On a forestry crawler's boom, a sliding head carries the rope sheave. The operator locks it at one of three places by pushing a pin through by hand, often with gloves on. 20 pins are needed a year.

- The head is a square sleeve 80 mm wide outside, over a 70 mm square tube with 6 mm walls. The sleeve's walls are 4 mm.
- The cross holes in both are 16.5 mm.
- The sheave loads the head with up to 8.1 kN; assume that the pin takes all of it.
- A spring R-clip of 4 mm wire, for pins of 16 to 20 mm, keeps the pin in.
- Nothing limits the room on either side.
- Rain and mud; no lubrication.

Strength doesn't decide this pin. In double shear, 8.1 kN / (2 × 200 mm²) = 20 MPa. Handling does: it must go in easily through four walls and stay in.

I turn it from C45 and paint it. The shank is 15.94 mm, so it has over half a millimetre of play in the 16.5 mm holes and still goes in when there is dirt about. A 26 mm head, 6 mm thick, stops it and gives fingers an edge to pull on.

The clip's cross hole is 4.5 mm and lies 84 mm from under the head; the shank ends at 100 mm. The clip's wire then clears an 80 mm sleeve by 2 mm, and a shift of that size does the pin no harm. A close fit would be too little: square tube of this size may be 1% oversize, which is 0.8 mm, and paint and mud come on top. With the hole at 82.3 mm the wire would clear by 0.3 mm, or 0.55 mm with the play in its hole, and on some sleeves the clip wouldn't go in.

The shank runs on 16 mm past the hole. A 3 mm chamfer on its nose finds the holes, and the end stands out far enough to be pushed back.

The model, in FreeCAD:

```python
"""Head pin."""

import FreeCAD as App
import Part
from FreeCAD import Vector

PIN_PLAY = 0.06
PIN_HEAD = 6
PIN_COLLAR = 10
CLIPS_BY_PIN, CLIP_FLOAT = {16: (4, 78), 25: (5, 97)}, 2  # R-clips DIN 11024 by their pin: wire, length; the float leaves room for an oversize sleeve, paint and mud
COLUMN = 90
BOOM_PIN_D = 25
SLEEVE = 80
HEAD_PIN_D = 16
BOOM_CHEEK_T = 10


def turned(profile):
    """A body of revolution about z from corners (radius, z)."""
    points = [Vector(x, 0, z) for x, z in profile]
    face = Part.Face(Part.makePolygon(points + points[:1]))
    return face.revolve(Vector(0, 0, 0), Vector(0, 0, 1), 360)


HAND_PINS = {"Boom pin": (BOOM_PIN_D, COLUMN + 2 * BOOM_CHEEK_T), "Head pin": (HEAD_PIN_D, SLEEVE)}


def clip_hole(d, grip):
    """A hand pin's cross hole: its diameter, and how far it lies from the head."""
    wire = CLIPS_BY_PIN[d][0]
    return wire + 0.5, grip + wire / 2 + CLIP_FLOAT


def hand_pin(d, grip):
    """A headed pin that points to -z, with a chamfered nose that stands out far enough to be pushed."""
    (hole, at), r, head = clip_hole(d, grip), (d - PIN_PLAY) / 2, (d + PIN_COLLAR) / 2
    end = at + d
    plain = turned([(0, PIN_HEAD), (head - 1, PIN_HEAD), (head, PIN_HEAD - 1), (head, 0), (r, 0), (r, 3 - end), (r - 3, -end), (0, -end)])
    return plain.cut(Part.makeCylinder(hole / 2, 2 * d, Vector(-d, 0, -at), Vector(1, 0, 0)))


result = hand_pin(*HAND_PINS['Head pin'])
Part.show(result)
```
